This wall parts a charger's dry front bay from its ventilated rear bay, and carries the switchgear. Points are x@z in mm, from the middle of the cabinet's underside; slashes mean every combination.

- Room between the walls: 471 x 641, radii 30.5, from z 4.5.
- M3: -169/-111/-39/19@101/239, -169@170, 19@152.
- M4: -203/53@365/520, 70/190@250/442, -199/49@442, -120/10@310, 130@523/577, -21/51@608, -110/10@276, 208@185/505.
- M5: 73/139@286, 121/187@334.
- M6: -135/15@48, -135@615.
- M8: 97/163@220/400/485.
- Grommet holes: 32 mm -50@595; 25 mm -164@262; 18 mm 97/163@595, 45@225.
- A 40 mm fan at -174@28.5, M3 at -190/-158@44.5, blows filtered air forward. It must sweep the front bay and leave rearward.
- Nuts of 8.7 mm on the right wall, at z 187 and 253, have their axes 15 mm in front.
- A cable anchor at 130@50 takes 130 N.
- 2,000 a year; up to 50 °C outside.

One sheet can be both dividing wall and mounting panel. I cut it from 1.5 mm steel with every hole in the same laser run, so all the switchgear is positioned by one part. Nuts and studs fixed in it beforehand let the fitter mount the switchgear from the front.

Four flanges, 14 mm deep, point forward. They stiffen the panel and give a face for spot welds to the walls. The sheet is 0.2 mm smaller than its room, so it slides in. The flanges stop before the rounded corners, and sealer closes the rim after coating.

The fan blows in at the lower left, through a port with a flat lower side that keeps it clear of the bend. The air leaves at the upper right through 18 slots of 4 x 20 mm, so it crosses the whole bay. Their 1,380 mm² exceed the 35 mm port.

The right flange has a notch 4 mm deep. Without it, the flange would run 1.8 mm into the nuts on the wall.

The model, in build123d:

```python
"""Partition. The mounting pan of the front bay. Seam sealer closes its rim after coating"""

import math
from build123d import *

T = 1.5  # cabinet sheet; every sheet is bent at an inner radius of its thickness
CLINCH = {3: (4.2, 6.3, 1.5), 4: (5.4, 7.9, 2), 5: (6.4, 8.7, 2), 6: (8.7, 11, 4), 8: (10.5, 12.7, 5.5)}  # shank, body, height
STANDOFF_D = {3: 4.2, 4: 7.1, 6: 8.7}
RELIEF = 2  # width of a bend relief
CAB_W = 480
CAB_H = 650
CAB_R = 35
MID = CAB_H / 2
INSET = 3  # the door stands proud of the shell all round
SHELL_W, SHELL_H, SHELL_R = CAB_W - 2 * INSET, CAB_H - 2 * INSET, CAB_R - INSET
PARTITION_FLANGE = 14  # spot-welded to the walls
GLAND_X = 130
INLET_X = -50
INLET_Z = 595
SUPPLY_D = 26
HOLSTER_Z = 220
HOLSTER_W = 88
BAY_FAN = 40
BAY_FAN_AT = (-174, 28.5)
BAY_FAN_SILL = 14
BAY_SLOT, BAY_SLOT_PITCH, BAY_SLOTS, BAY_SLOTS_AT = (4, 20), 6.5, 18, (130, 623)  # where the fan's air leaves for the rear bay
FAN_PITCH = {40: 32, 80: 71.5, 92: 82.5}
RAIL_X = -75
RAIL_ZS = (520, 365)
RAIL_SCREW = 128
MINUS_X, PLUS_X = GLAND_X - 33, GLAND_X + 33
DC_XS = (MINUS_X, PLUS_X)
POST_ZS = (485, 400, 220)
RELAY_Z = 310
RELAY_EAR = 24
RELAY_SCREWS = [(x + s * RELAY_EAR, RELAY_Z + s * RELAY_EAR) for x in DC_XS for s in (-1, 1)]
BLEED_RELAY_AT = (GLAND_X, 550)
BLEED_RESISTOR_AT = (15, 608)
BLEED_RELAY_HOLES, BLEED_RESISTOR_HOLES = [(0, -27), (0, 27)], [(-36, 0), (36, 0)]
DUCTS = {"board": (160, 25, 60, (-50, 276), 0), "side": (360, 15, 30, (208, 345), 90)}  # slotted ducts: length, width, height, middle, turn
DUCT_STUD_IN = 20
DC_PILLARS = [(GLAND_X + x, z) for x in (-60, 60) for z in (250, 442)]
AC_PILLARS = [(RAIL_X + x, z) for x, z in ((-124, 442), (124, 442), (-45, 310), (85, 310))]
ARRESTER_EARTH = (-135, 615)
CONTROL_AT = (-75, 170)
CONTROL_POSTS = [(x, z) for x in (-94, -36, 36, 94) for z in (-69, 69)] + [(-94, 0), (94, -18)]
EARTH_AT = (-60, 48)
EARTH_FEET = (-75, 75)
GROMMETS = {"supply": (32, SUPPLY_D), "mains": (25, 18), "core": (18, 11.6), "signal": (18, 6), "gun": (7, 3.6)}  # hole, and the bore of its skin as stretched round the cable
MAINS_GROMMET, SIGNAL_GROMMET, CORE_GROMMET_Z = (-164, 262), (45, 225), 595
RIGHT = (1, 0, 0)
REAR = (0, 1, 0)
UP = (0, 0, 1)
CUT = Mode.SUBTRACT


def across(axis, at=0):
    """The sketch plane square to an axis. Its coordinates are y, z for X; x, z for Y; x, y for Z."""
    return {"X": Plane.YZ.offset(at), "Y": Plane.XZ.offset(-at), "Z": Plane.XY.offset(at)}[axis]


def outline(corners):
    """A face with straight sides through corners (u, v) or (u, v, radius)."""
    ends, edges = [], []
    for k, corner in enumerate(corners):
        here, radius = Vector(*corner[:2]), corner[2] if len(corner) > 2 else 0
        back, ahead = ((Vector(*corners[i % len(corners)][:2]) - here).normalized() for i in (k - 1, k + 1))
        half = math.radians(back.get_angle(ahead)) / 2
        ends.append([here + way * (radius / math.tan(half)) for way in (back, ahead)])
        if radius:
            crown = here + (back + ahead).normalized() * (radius / math.sin(half) - radius)
            edges.append(Edge.make_three_point_arc(ends[-1][0], crown, ends[-1][1]))
    edges += [Edge.make_line(a[1], b[0]) for a, b in zip(ends, ends[1:] + ends[:1]) if (a[1] - b[0]).length > 1e-6]
    face = Face(Wire(edges))
    return face if face.normal_at().Z > 0 else -face


def folded(path, t, radius=None):
    """The section of a sheet that lies to the left of path and is bent at each corner."""
    radius, near, far = radius or t, [], []
    points = [Vector(*p) for p in path]
    ways = [(b - a).normalized() for a, b in zip(points, points[1:])]
    for point, a, b in zip(points, ways[:1] + ways, ways + ways[-1:]):
        other = point + Vector(-a.Y - b.Y, a.X + b.X) * (t / (1 + a.dot(b)))
        turn = a.cross(b).Z
        radii = (0, 0) if abs(turn) < 1e-9 else (radius + t, radius) if turn > 0 else (radius, radius + t)
        near.append((point.X, point.Y, radii[0]))
        far.append((other.X, other.Y, radii[1]))
    return outline(near + far[::-1])


def oblong(w, h, radius=0, at=(0, 0)):
    return outline([(at[0] + u * w / 2, at[1] + v * h / 2, radius) for u, v in ((-1, -1), (1, -1), (1, 1), (-1, 1))])


def spread(places, spots):
    return [(x + u, y + v) for x, y in places for u, v in spots]


def about(size, middle=0):
    return middle - size / 2, middle + size / 2


def prism(sketch, axis, span, mode=Mode.ADD, taper=0):
    """Extrudes a sketch along an axis, from span[0] to span[1]."""
    way = Vector({"X": RIGHT, "Y": REAR, "Z": UP}[axis]) * math.copysign(1, span[1] - span[0])
    faces = [across(axis, span[0]) * face for face in sketch.faces()]
    faces, length = [f if f.normal_at().dot(way) > 0 else -f for f in faces], abs(span[1] - span[0])
    if taper:  # drafted upright, so that its sides stay planes and cones
        seat = Plane(faces[0]).location
        drafted = Solid.extrude_taper(seat.inverse() * faces[0], (0, 0, length), taper)
        add(seat * (drafted if drafted.center().Z > 0 else drafted.mirror(Plane.XY)), mode=mode)
    else:
        extrude(faces, amount=length, dir=way, mode=mode)


def polar(radius, angle):
    return radius * math.cos(math.radians(angle)), radius * math.sin(math.radians(angle))


RAIL_SCREWS = [(RAIL_X + s * RAIL_SCREW, z) for z in RAIL_ZS for s in (-1, 1)]
POSTS = [(x, z) for z in POST_ZS for x in DC_XS]
CONTROL_SCREWS = [(CONTROL_AT[0] + x, CONTROL_AT[1] + z) for x, z in CONTROL_POSTS]
EARTH_SCREWS = [(EARTH_AT[0] + x, EARTH_AT[1]) for x in EARTH_FEET]
BAY_FAN_SCREWS = [(x, BAY_FAN_AT[1] + FAN_PITCH[BAY_FAN] / 2) for x in about(FAN_PITCH[BAY_FAN], BAY_FAN_AT[0])]
CORE_GROMMETS = [(x, CORE_GROMMET_Z) for x in DC_XS]
BLEED_STUDS = spread([BLEED_RELAY_AT], BLEED_RELAY_HOLES) + spread([BLEED_RESISTOR_AT], BLEED_RESISTOR_HOLES)
DUCT_STUDS = [spot for length, _, _, middle, turn in DUCTS.values() for spot in spread([middle], [polar(r, turn) for r in about(length - 2 * DUCT_STUD_IN)])]

w, h = SHELL_W - 2 * T - 0.2, SHELL_H - 2 * T - 0.2
tip, corner = T - PARTITION_FLANGE, SHELL_R + 6
drilled = [(RAIL_SCREWS, CLINCH[4][0]), (RELAY_SCREWS, CLINCH[5][0]), (POSTS, 8), (DC_PILLARS + AC_PILLARS + BLEED_STUDS + DUCT_STUDS, 4), ([ARRESTER_EARTH], 6),
           (CONTROL_SCREWS, STANDOFF_D[3]), (EARTH_SCREWS, STANDOFF_D[6]), ([(INLET_X, INLET_Z)], GROMMETS["supply"][0]),
           ([MAINS_GROMMET], GROMMETS["mains"][0]), ([*CORE_GROMMETS, SIGNAL_GROMMET], GROMMETS["core"][0]), (BAY_FAN_SCREWS, CLINCH[3][0])]
with BuildSketch(mode=Mode.PRIVATE) as port:  # for the fan; its flat keeps clear of the bend
    with Locations(BAY_FAN_AT):
        Circle(BAY_FAN / 2 - 2.5)
    Rectangle(w, 2 * BAY_FAN_SILL, mode=CUT)
with BuildPart() as partition:
    with BuildSketch(across("Y")):
        with Locations((0, MID)):
            RectangleRounded(w, h, SHELL_R - T)
            with GridLocations(w, 0, 2, 1):
                Rectangle(4 * T + RELIEF, h - 2 * (corner - RELIEF), mode=CUT)
            with GridLocations(0, h, 1, 2):
                Rectangle(w - 2 * (corner - RELIEF), 4 * T + RELIEF, mode=CUT)
        for spots, d in drilled:
            with Locations(spots):
                Circle(d / 2, mode=CUT)
        with Locations(BAY_SLOTS_AT), GridLocations(BAY_SLOT_PITCH, 0, BAY_SLOTS, 1):
            SlotOverall(*BAY_SLOT[::-1], rotation=90, mode=CUT)
        add(port.sketch, mode=CUT)
    extrude(amount=-T)
    for s in (-1, 1):
        prism(folded([(s * w / 2, tip), (s * w / 2, T), (s * (w / 2 - 4 * T), T)][::s], T), "Z", about(h - 2 * corner, MID))
        prism(folded([(T, MID + s * (h / 2 - 4 * T)), (T, MID + s * h / 2), (tip, MID + s * h / 2)][::s], T), "X", about(w - 2 * corner))
    prism(oblong(8, HOLSTER_W, 2, (tip, HOLSTER_Z)), "X", (w / 2 - T, w / 2), CUT)  # clears the nuts on the right wall

result = partition.part
```
